Every motor of our drone has a speed controller that must shed heat to the air outside. This part carries the controller, closes the opening in the skin through which it goes in, and cools it. Five per aircraft, so 100 a year.

Datum: centre of the opening, x along it. The skin has a recess of 142.6 x 50.6, whose floor lies 1.8 below the outer surface. The opening in it is 136 x 28, widened to 76 x 35 in the middle, so that the controller passes with both plugs in. Bosses with pilot holes for 2.9 mm screws stand at x = ±55, y = ±20.

The controller is 70 x 34 and weighs 75 g. It has two M3 threads in its flat base, at x = ±20, y = 0.

The busiest one loses about 30 W in cruise, with air passing at 40 m/s. Turns reach 4 g. Rain hits the outside.

One flat sheet can be lid, bracket and heat sink together. I cut it by laser from 5052-H32, which conducts well and stands rain.

The plate is 142 x 50 with R2 corners, 0.3 mm clear all round in its recess. It overlaps the ends of the opening by 3 mm. With 1.5 mm of thickness it lies 0.3 mm below the outer surface, so no edge stands in the wind.

Its outer face has 0.0071 m². At roughly 100 W/m²K in this airflow, 30 W warms it by about 42 K if the heat spreads evenly. The ends will run cooler than the middle, so this wants a test with the real controller.

The controller bears flat on the inside, held by two M3 screws through 3.4 mm holes. Four 3.2 mm holes near the corners take the screws into the skin. At 4 g the controller pulls with only 3 N, so heat sets the thickness more than strength does.

The part in OpenSCAD (millimetres):

```openscad
// Cooling plate.

$fn = 96;

PLATE_T = 1.5;
ESC_PLATE = [142, 50];
ESC_SCREWS = 40;
PLATE_SCREWS = [110, 40];
CLEARANCE_2_9 = 3.2;
CLEARANCE_3 = 3.4;
CORNER_R = 2;

module rounded_rectangle(size, r) {
    offset(r = r)
        square([size[0] - 2 * r, size[1] - 2 * r], center = true);
}

module plate() {
    translate([0, 0, -PLATE_T])
        linear_extrude(height = PLATE_T)
            difference() {
                rounded_rectangle(ESC_PLATE, CORNER_R);
                for (x = [-1, 1], y = [-1, 1])
                    translate([x * PLATE_SCREWS[0] / 2, y * PLATE_SCREWS[1] / 2])
                        circle(d = CLEARANCE_2_9);
                for (x = [-1, 1])
                    translate([x * ESC_SCREWS / 2, 0])
                        circle(d = CLEARANCE_3);
            }
}

plate();
```
